- Blank for the circuit board of a small quadcopter: outline and holes. Copper and placement come later.
- Datum: the body's centre, x toward the charging socket, mm.
- Body: inside radius 16.6, with round wells of radius 4.0 at (7, −15) and (−7, 15).
- Supports: posts with 1.5 pegs at ±(5, 12.6), ribs at ±(10.6, −11.2). The cover clamps 0.8 above the posts.
- Charging socket: 5 wide, from x 9.2 to the wall; 0.6 square pins at x 11.0 and 13.6, y 0.
- Switch: pins 0.6 x 0.4 at x −13.2, y −2.5, 0 and 2.5.
- Infrared receivers at the centre and (7, −15): legs 0.5 square at x ±1.27, the middle one 1.5 toward −y. Emitter at (−7, 15): the two outer legs only.
- Five battery leads, up to 1.1 thick, rise past the board on both sides of the charging socket.
- 200,000 a year.

The clamping height fixes the thickness at 0.8 mm. FR4 in that thickness is ordinary board stock, routed and drilled.

I start from a disc of 15.5 mm radius, which leaves about 1 mm to the body's wall. Two of the infrared parts sit further out than that, so the disc grows ears of 3.2 mm radius into the wells, 0.8 mm clear.

On the socket's side the edge is cut back to x = 12.4. Only a tongue 5.2 mm wide remains to carry the 5 mm socket, and the battery leads come up on either side of it.

The peg holes are 1.7 mm, 0.2 mm loose, so the board drops on by hand. Rectangular pins need room across their corners: 0.71 mm for the infrared legs and 0.72 mm for the switch, so both get 0.9 mm holes. The socket's pins measure 0.85 mm and get 1.0 mm.

CAD program (FreeCAD, mm):

```python
"""Control board."""

import math

import FreeCAD as App
import Part
from FreeCAD import Vector

FLOOR_RECEIVER_AT, FLOOR_EMITTER_AT = (7, -15), (-7, 15)
LEG_PITCH = 2.54
MIDDLE_LEG_OUT = 1.5
BOARD_T = 0.8
BOARD_R = 15.5
BOARD_EAR_R = 3.2
BOARD_NOTCH_X, BOARD_TONGUE_W = 12.4, 5.2  # the cell's leads come up on both sides of the charging socket
BOARD_PEG_AT = (5, 12.6)
BOARD_HOLE_D = 1.7
LEG_HOLE_D = 0.9
JACK_X = 12.4
JACK_PINS = (-1.4, 1.2)
JACK_HOLE_D = 1
SLIDE_SWITCH_PINS = [[-2.5, 0], [0, 0], [2.5, 0]]  # from the switch's middle: along its row of pins (the board's y), then across it
SWITCH_X = -13.2
SWITCH_HOLE_D = 0.9


def both_ways(x, y):
    return [(x, y), (-x, -y)]


def leg_places(at, count):
    """Two legs in a row; a receiver's middle leg is formed out to -y."""
    x, y = at
    return [(x - LEG_PITCH / 2, y), *[(x, y - MIDDLE_LEG_OUT)] * (count - 2), (x + LEG_PITCH / 2, y)]


SWITCH_HOLES = [(SWITCH_X, along) for along, across in SLIDE_SWITCH_PINS]
JACK_HOLES = [(JACK_X + x, 0) for x in JACK_PINS]


def short_arc(centre, radius, start, end):
    """The arc of less than half a turn between two points of a circle."""
    middle = centre + ((start - centre) + (end - centre)).normalize() * radius
    return Part.Arc(start, middle, end).toShape()


def ear(at, fillet_r=1):
    """An ear's edges, counterclockwise, with the fillets to the round board; then its first and last points."""
    centre = Vector(at[0], at[1], 0)
    out = centre.Length
    reach = BOARD_R + fillet_r
    middle_angle = math.atan2(at[1], at[0])
    half_angle = math.acos((reach**2 + out**2 - (BOARD_EAR_R + fillet_r)**2) / (2 * reach * out))
    fillets, on_board, on_ear = [], [], []
    for angle in (middle_angle - half_angle, middle_angle + half_angle):
        c = Vector(reach * math.cos(angle), reach * math.sin(angle), 0)
        p = c * (BOARD_R / reach)
        q = centre + (c - centre) * (BOARD_EAR_R / (BOARD_EAR_R + fillet_r))
        fillets.append(short_arc(c, fillet_r, p, q))
        on_board.append(p)
        on_ear.append(q)
    tip = centre * ((out + BOARD_EAR_R) / out)
    round_end = Part.Arc(on_ear[0], tip, on_ear[1]).toShape()
    return [fillets[0], round_end, fillets[1]], on_board[0], on_board[1]


def board_outline():
    origin = Vector(0, 0, 0)
    y = BOARD_TONGUE_W / 2
    tongue_x = math.sqrt(BOARD_R**2 - y**2)
    notch_y = math.sqrt(BOARD_R**2 - BOARD_NOTCH_X**2)
    upper = [Vector(tongue_x, y, 0), Vector(BOARD_NOTCH_X, y, 0), Vector(BOARD_NOTCH_X, notch_y, 0)]
    lower = [Vector(p.x, -p.y, 0) for p in reversed(upper)]
    emitter_ear, emitter_start, emitter_end = ear(FLOOR_EMITTER_AT)
    receiver_ear, receiver_start, receiver_end = ear(FLOOR_RECEIVER_AT)
    edges = [
        short_arc(origin, BOARD_R, lower[-1], upper[0]),
        *Part.makePolygon(upper).Edges,
        short_arc(origin, BOARD_R, upper[-1], emitter_start),
        *emitter_ear,
        short_arc(origin, BOARD_R, emitter_end, receiver_start),
        *receiver_ear,
        short_arc(origin, BOARD_R, receiver_end, lower[0]),
        *Part.makePolygon(lower).Edges,
    ]
    return Part.Face(Part.Wire(edges))


def make_control_board():
    board = board_outline().extrude(Vector(0, 0, BOARD_T))
    # the upright edges of the notches
    notch_edges = [e for e in board.Edges
                   if abs(e.CenterOfMass.z - BOARD_T / 2) < 0.01
                   and e.CenterOfMass.x > BOARD_NOTCH_X - 0.01 and abs(e.CenterOfMass.y) > 1]
    board = board.makeFillet(0.5, notch_edges)
    holes = []
    for d, places in ((BOARD_HOLE_D, both_ways(*BOARD_PEG_AT)), (SWITCH_HOLE_D, SWITCH_HOLES), (JACK_HOLE_D, JACK_HOLES),
                      (LEG_HOLE_D, leg_places((0, 0), 3) + leg_places(FLOOR_RECEIVER_AT, 3) + leg_places(FLOOR_EMITTER_AT, 2))):
        for x, y in places:
            holes.append(Part.makeCylinder(d / 2, BOARD_T + 2, Vector(x, y, -1)))
    return board.cut(holes)


result = make_control_board()
Part.show(result)
```
